- Two of these carry a robot's pan-and-tilt head. One holds the pan servo, output down; the other sits on it and holds the tilt servo on its side.
- Datum: middle of the servo's bottom cover; x along it, z toward the output.
- Servo: 40 x 20 mm. Tabs reach x ±27, with undersides at z 26.5 and holes at x ±24, y ±5. The output axis is at x 10 or -10, depending on which way round it sits.
- The tilt axis lies 19 mm above the pan servo's bottom cover, and the tilt servo's z 18.5 over the pan axis.
- A hood turns on the tilt output and, opposite, on a bush held by an M3 screw on the same axis, seated at z -5.5.
- Load: 0.4 N m at stall.
- 4,000 a year.

Using one piece twice halves the tooling, so the bracket has to join to its own copy. It is stamped from 1.5 mm 5052 and folded.

A side plate stands 12 mm from the servo's middle plane. Two lugs fold from it under the tabs, each with two M3 threads. A back plate folds behind the servo, with its outer face at z -5.5 and M3 threads at x ±10.

The side plate has clearance holes at x ±10, z 18.5. The upper bracket's side plate is screwed through these to the lower one's back plate. The tilt axis then lies 5.5 + 1.5 + 12 = 19 mm above the lower servo. On the upper bracket one of the back threads is in line with the output and holds the hood's bush. Both sides are alike, so the servo fits either way round.

Six drawn collars lengthen the threads to 2.8 mm. The back plate stands 4 mm off the servo, which leaves room for collars and screw tips. The side plate has further holes.

The model, in CadQuery:

```python
"""Head bracket. Holds a head servo by its tabs. In the servo's frame, but x = 0 is the middle of the case, so that it fits either way round."""

import cadquery as cq

T_HEAVY = 1.5  # this bracket's sheet; the inside radius of every bend is one thickness
M3 = 3.0
M3_CLEAR = 3.4
COLLAR_H = {M3: 1.3}  # all that the metal of a tapped hole gives: threads in sheet are 0.9 diameters long
HS_L = 40.0
HS_W = 20.0
HS_MID = (HS_L - HS_W) / 2
TAB_Z = 26.5
TAB_L = 54.0
TAB_HOLES = [(HS_MID + i * 24.0, j * 5.0) for i in (-1, 1) for j in (-1, 1)]
HEAD_SIDE, HEAD_BACK, HEAD_JOIN_Z = 12.0, -4.0, 18.5  # the bracket's side and back plates, and its joining holes


def both_sides(*corners):
    """The corners, and then their mirror images about x = 0."""
    return [*corners, *[(-x, z) for x, z in reversed(corners)]]


def mirrored(points):
    return [(s * x, z) for x, z in points for s in (-1, 1)]


t, gap, end, back = T_HEAVY, HS_L / 2 + 0.5, TAB_L / 2 + 0.5, HS_L / 2 - 3
fold, top, bottom = HEAD_SIDE - t, TAB_Z - 2 * t, HEAD_BACK + t
back_holes = mirrored([(HS_MID, 0)])
tab_holes = [(x - HS_MID, y) for x, y in TAB_HOLES]

# side plate
side = (
    cq.Workplane("XZ", origin=(0, HEAD_SIDE + t, 0))
    .polyline(both_sides((back, bottom), (back, bottom + 2), (end, 12), (end, top), (gap, top), (gap, top - t), (gap - t, top - t),
                         (gap - t, TAB_Z + 5)))
    .close()
    .pushPoints(mirrored([(HS_MID, HEAD_JOIN_Z), (HS_MID, 8), (HS_MID, 27)]) + [(0, 8)])
    .circle(M3_CLEAR / 2)
    .pushPoints([(0, HEAD_JOIN_Z)])
    .circle(8 / 2)
    .extrude(t)
    .edges("|Y").edges(">Z").fillet(5)
    .edges("|Y").edges(cq.selectors.BoxSelector((-end - 1, HEAD_SIDE, 11), (end + 1, HEAD_SIDE + t, 13))).fillet(5)
)

# back plate and its bend
back_bend = (
    cq.Workplane("XY", origin=(0, fold, bottom))
    .center(0, 0)
    .moveTo(0, 1.5 * t)
    .rect(2 * back, t)
    .revolve(90, (0, 0, 0), (-1, 0, 0))
)
back_plate = (
    cq.Workplane("XY", origin=(0, 0, HEAD_BACK - t))
    .moveTo(0, (fold - 7) / 2)
    .rect(2 * back, fold + 7)
    .extrude(t)
    .edges("|Z and <Y").fillet(5)
)

# one tab plate and its bend
tab_bend = (
    cq.Workplane("XY", origin=(0, fold, top))
    .moveTo((gap + end) / 2, 1.5 * t)
    .rect(end - gap, t)
    .revolve(90, (0, 0, 0), (1, 0, 0))
)
tab = (
    cq.Workplane("XY", origin=(0, 0, TAB_Z - t))
    .moveTo((gap + end) / 2, (fold - 9.5) / 2)
    .rect(end - gap, fold + 9.5)
    .extrude(t)
    .edges("|Z and <Y").edges(">X").fillet(1.5)
    .edges("|Z and <Y").edges("<X").fillet(1)
    .union(tab_bend)
)

# collars of the tapped holes
back_collars = (
    cq.Workplane("XY", origin=(0, 0, HEAD_BACK))
    .pushPoints(back_holes)
    .circle((M3 + t) / 2)
    .extrude(COLLAR_H[M3])
)
tab_collars = (
    cq.Workplane("XY", origin=(0, 0, TAB_Z - t))
    .pushPoints(tab_holes)
    .circle((M3 + t) / 2)
    .extrude(-COLLAR_H[M3])
)

# tapped holes, through the plates and their collars
tapped = (
    cq.Workplane("XY", origin=(0, 0, HEAD_BACK - t - 1))
    .pushPoints(back_holes + tab_holes)
    .circle(M3 / 2)
    .extrude(TAB_Z - HEAD_BACK + t + 2)
)

bracket = (
    side.union(back_bend)
    .union(back_plate)
    .union(tab)
    .union(tab.mirror("YZ"))
    .union(back_collars)
    .union(tab_collars)
    .cut(tapped)
)

result = bracket
```
